- Holds a small servo motor on a robot's forearm and lets its toothed belt be tensioned.
- Datum: the motor's axis; x along the forearm, roughly the way the belt runs.
- Motor: 40 mm square, 30 mm spigot 2.5 high, four holes for M4 screws on a 46 mm circle at 45°. Its flange is 5 mm thick.
- The forearm has two M4 threads at x = ±32. For one motor they lie in a flat milled seat of 84 × 42 mm, for the other in two flat bosses, each 12 mm along x and 26 mm across.
- The motor hangs through an opening between the threads, 47 mm along x and 43 mm across; the pulley begins 7.5 mm from the motor's face.
- Belt force on the shaft: up to 150 N.
- Adjustment wanted: 1.5 mm each way.
- Under a cover, dry.
- 3,000 a year, two in each robot.

The motor has to slide and then stay put, so the plate carries it and slides on the forearm. It is laser cut from DC01, tapped and zinc plated. Zinc is thin enough to leave the clamped faces flat.

Two slots, 7.5 × 4.5 mm at x = ±32, let the M4 screws shift 1.75 mm each way. Over a slot, a screw's head has only about 6.6 mm² to bear on: the 3.5 kN that an M4 could give would press on the soft sheet with 530 MPa, and the head would sink in. Tightened to 1.5 kN each, about 1.2 N m, the heads press with 230 MPa, and the screws hold 2 × 1,500 × 0.15 = 450 N by friction, three times the belt's 150.

The motor is screwed on from its own side into two threads at opposite corners. At 4 mm thick the plate gives them 5.7 turns. It also swallows the 2.5 mm spigot and stays 3.5 mm short of the pulley.

The centre hole is 30.3 mm, so the spigot centres the motor. The outline of 78 × 40 mm is as narrow as the motor. Through the whole adjustment it stays within the milled seat, and uncovers at most 0.75 mm of a boss.

The part in CadQuery (millimetres):

```python
"""Motor plate."""

import cadquery as cq

WRIST_CIRCLE, WRIST_PILOT = 46, 30
MOTOR_PLATE, MOTOR_PLATE_T, MOTOR_PLATE_SCREWS = (78, 40), 4, 64

windows = (
    cq.Workplane("XY")
    .rarray(MOTOR_PLATE_SCREWS, 1, 2, 1)
    .rect(7.5, 4.5)
    .extrude(MOTOR_PLATE_T)
    .edges("|Z")
    .fillet(2.2)
)

result = (
    cq.Workplane("XY")
    .rect(*MOTOR_PLATE)
    .extrude(MOTOR_PLATE_T)
    .edges("|Z")
    .fillet(9)
    .cut(windows)
    .faces(">Z")
    .workplane(origin=(0, 0, MOTOR_PLATE_T))
    .hole(WRIST_PILOT + 0.3)
    .faces(">Z")
    .workplane(origin=(0, 0, MOTOR_PLATE_T))
    .polarArray(WRIST_CIRCLE / 2, 45, 360, 2)
    .hole(4)
)
```
